- Two of these sit back to back in one bore of an air gripper. Air between them drives each outward against a jaw's tail.
- Bore: 12 mm, anodised aluminium. Measured from its middle, the full diameter ends at 9.9 mm.
- At rest the jaw's round nose stands 7.0 mm from the middle and pushes the piston home.
- Stroke: 5.4 mm. The seal must stay in the full bore.
- Seal: nitrile O-ring, 9 mm inside, 1.5 mm cord.
- Air: filtered, 6 bar in use, 8 bar at most. It must reach both pistons at rest.
- 2400 a year.

The length follows from the rest position. The two pressure faces need a gap for the air, so each stops 0.5 mm from the middle. From there to the jaw's nose is 6.5 mm.

The O-ring has to sit near the pressure face to stay in the bore. Behind a 1.2 mm land, a 2 mm groove ends 3.2 mm from that face, and the air presses the ring against that end. At full stroke its outer edge reaches 0.5 + 5.4 + 3.2 = 9.1 mm, still inside the full diameter.

The groove's floor is 9.4 mm across, so the ring is slightly stretched. It has 1.3 mm of depth for a 1.5 mm cord, a squeeze of at most 13%.

Acetal slides well on anodised aluminium and under the jaw's nose. The piston is turned from bar in one chucking, then faced to length. It is 11.85 mm across, 0.15 mm under the bore, with 0.3 mm chamfers at both ends.

The part in build123d (millimetres):

```python
"""Piston. The face under pressure lies on z = 0"""

from build123d import *

LEAD_IN = 0.3
PIVOT_Y = 10.5
JAW_NOSE_R = 2.2  # bears on the piston
JAW_NOSE = (-18.4, -1.3)
PISTON_D = 11.85
PISTON_GAP = 0.5  # from the middle of the bore, at rest
PISTON_L = PIVOT_Y + JAW_NOSE[1] - JAW_NOSE_R - PISTON_GAP
SEAL_GROOVE_D, SEAL_GROOVE_W, SEAL_LAND = 9.4, 2, 1.2
ON_BASE = (Align.CENTER, Align.CENTER, Align.MIN)

with BuildPart() as piston:
    Cylinder(PISTON_D / 2, PISTON_L, align=ON_BASE)
    chamfer(piston.edges().filter_by(GeomType.CIRCLE), LEAD_IN)
    with BuildSketch(Plane.XY.offset(SEAL_LAND)):
        Circle(PISTON_D)
        Circle(SEAL_GROOVE_D / 2, mode=Mode.SUBTRACT)
    extrude(amount=SEAL_GROOVE_W, mode=Mode.SUBTRACT)

result = piston.part
```
